A fan guard has two concentric rings of 1.2 wire, 16.5 and 28.5 in mean diameter. Your part carries them: two per guard, the second turned by half a turn, so 400,000 a year.

Take the fan's axis and the face of its panel as datum. The fan's four screws are 4 mm with 7 mm heads, on a 32 square, and each leg has to be held by the two on its side. The rings' mean plane is 3.84 above the panel, and the legs cross over them and are joined to them there. Between them the legs should also close the open middle of the inner ring.

Fingers reach over the guard to a handle, so stay below 8 and leave no sharp ends upward. The load is a finger's push. Warm, dry air flows through.

Mild steel wire of 1.2, the same as the rings, resistance-welds to them without burning one side through. One bent length does the whole job. The finished guard is nickel plated, so the welds are covered too.

Each end is bent three quarters round into an eye, 4.2 inside and 6.6 outside, which the 7 mm screw head covers. The eyes lie flat on the panel. From there the wire climbs to a mean height of 5, so its underside is at 4.4 and just bites into the rings' tops at 4.44.

It runs inward to within 2 mm of the axis and out again to the other screw. Two legs back to back thus make a cross over the inner ring.

The bends have a 1.8 mean radius, 1.2 inside, equal to the wire's diameter, which mild steel takes without cracking. The highest point is 5.6.

The model, in CadQuery:

```python
"""Guard leg."""

import math

import cadquery as cq

FAN_P = 32
WIRE = 1.2
GUARD_H = 5
EYE_R = 2.7
WIRE_R = 1.8


def eye_point(angle):
    """Point on the wire's centre line around the upper screw."""
    a = math.radians(angle)
    return cq.Vector(
        FAN_P / 2 + EYE_R * math.cos(a), FAN_P / 2 + EYE_R * math.sin(a), WIRE / 2
    )


def mirrored(points):
    """The same points on the lower side, in reverse order."""
    return [cq.Vector(p.x, -p.y, p.z) for p in reversed(points)]


def guard_leg_path():
    """From an eye under the upper screw, over the rings to the middle, and out to the lower screw."""
    way = cq.Vector(math.cos(math.radians(60)), math.sin(math.radians(60)), 0)
    eye = eye_point(150)
    upper = [eye, eye - way * 4, cq.Vector(10.6, 10.4, GUARD_H)]
    lower = mirrored(upper)
    leg_wire = cq.Wire.makePolygon(
        [*upper, cq.Vector(1.1, 0, GUARD_H), *lower]
    ).fillet(WIRE_R)

    # three quarters of a turn around each screw
    hook = [eye_point(-120), eye_point(15), eye]
    upper_eye = cq.Edge.makeThreePointArc(*hook)
    lower_eye = cq.Edge.makeThreePointArc(*mirrored(hook))
    path = cq.Wire.assembleEdges([upper_eye, *leg_wire.Edges(), lower_eye])
    return path, upper_eye.startPoint(), upper_eye.tangentAt(0)


path, start, direction = guard_leg_path()
result = (
    cq.Workplane(cq.Plane(origin=start, normal=direction))
    .circle(WIRE / 2)
    .sweep(path)
)
```
